Each rotating flange on our tracker drive needs its middle closed by a part that stands still, holds the bearing on and gives the seal something to run on. Zero is the flange's mounting face, and nothing may stand proud of it. At the two driven flanges the bearing's inner ring, 50 mm bore, has its face at 12 mm. The fixed shaft ends at 16 mm with a 1 mm shim pack on it, 40 x 50 mm. The shaft has four M8 tapped holes on a 26 mm circle. A lip seal, 55 x 80 x 8, sits from 1 to 9 mm. At the idle flange the same part seats straight on the shaft, at 14.5 mm, and must leave 0.5 mm of play to a bearing face at 12 mm. Worst pull on the bearing is about 30 kN. It is outdoors, and we need 3,000 a year.

Sunk 1 mm below the mounting face, the disc has 14 mm left before the shims. It is turned from C45 bar and parted off, with the seal land and collar cut in one chucking so that they run true to each other, then zinc plated.

The front 8.5 mm is the 55 mm seal land. Behind it a 62 mm collar, 2.5 mm thick, bears on the inner ring; 30 kN shears it at 30,000 / (π × 55 × 2.5) = 69 MPa. A spigot just under 50 mm then enters the bearing's bore by 3 mm and seats on the shims. On the idle side the same 3 mm, starting from 14.5 mm, puts the collar at 11.5 mm and leaves the 0.5 mm of play.

Four counterbores, 8.5 mm deep, sink the M8 heads, and the screws share the pull, 7.5 kN each on average.

The model, in build123d:

```python
"""Central disc. It stands still with the spindle while flange and face seal turn round it; its collar holds the bearing, and its spigot seats on the shims or, at the idle flange, straight on the shaft.
z = 0 is the disc's outer face, 1 mm below the mounting face at the driven flanges and 0.5 mm below it at the idle one; z runs inward."""

import math
from build123d import *

SLIP = 0.04  # comes off the diameter of spigots and hub seats
LEAD_IN = 0.5
CLEARANCE = {2.5: 2.7, 3: 3.4, 4: 4.5, 5: 5.5, 6: 6.6, 8: 9, 10: 11}
MAIN_BEARING = (50, 80, 20, 20, 15.5, 22, 14)  # 32010, 88 kN static
SPINDLE_D, MAIN_CUP_D, MAIN_WIDTH = MAIN_BEARING[:3]
FACE_SEAL = (55, 80, 8)
FRONT_CONE = 12
DISC_D = FACE_SEAL[0]
DISC_SCREW_CIRCLE = 26
DISC_COUNTERBORE = (14, 8.5)
DISC_SUNK = 1
DISC_THICK, DISC_COLLAR_D, DISC_COLLAR = 14, 62, 2.5


def polar(radius, angle):
    return radius * math.cos(math.radians(angle)), radius * math.sin(math.radians(angle))


def circle_of(diameter, count, start=0):
    return [polar(diameter / 2, start + 360 * k / count) for k in range(count)]


def on_face(z, points, down=False):
    return Locations(*[Location((x, y, z), (180 if down else 0, 0, 0)) for x, y in points])


def section(*corners, plane=Plane.XZ):
    """An outline through corners; a third value is a chamfer or, if negative, a radius."""
    with BuildSketch(plane) as sketch:
        with BuildLine():
            Polyline(*[corner[:2] for corner in corners], close=True)
        make_face()
        for u, v, size in (corner for corner in corners if len(corner) == 3):
            vertex = sketch.vertices().sort_by_distance((u, v, 0))[0]
            chamfer(vertex, size) if size > 0 else fillet(vertex, -size)
    return sketch.sketch


DISC_HOLES = circle_of(DISC_SCREW_CIRCLE, 4)


def disc_section():
    collar, spigot_r = FRONT_CONE - DISC_SUNK, (SPINDLE_D - SLIP) / 2
    return section((0, 0), (DISC_D / 2, 0, LEAD_IN), (DISC_D / 2, collar - DISC_COLLAR), (DISC_COLLAR_D / 2, collar - DISC_COLLAR, LEAD_IN), (DISC_COLLAR_D / 2, collar, LEAD_IN),
                   (spigot_r, collar), (spigot_r, DISC_THICK, LEAD_IN), (0, DISC_THICK))


with BuildPart() as disc:
    revolve(disc_section(), Axis.Z)
    with on_face(0, DISC_HOLES, down=True):
        CounterBoreHole(CLEARANCE[8] / 2, DISC_COUNTERBORE[0] / 2, DISC_COUNTERBORE[1], DISC_THICK)

result = disc.part
```
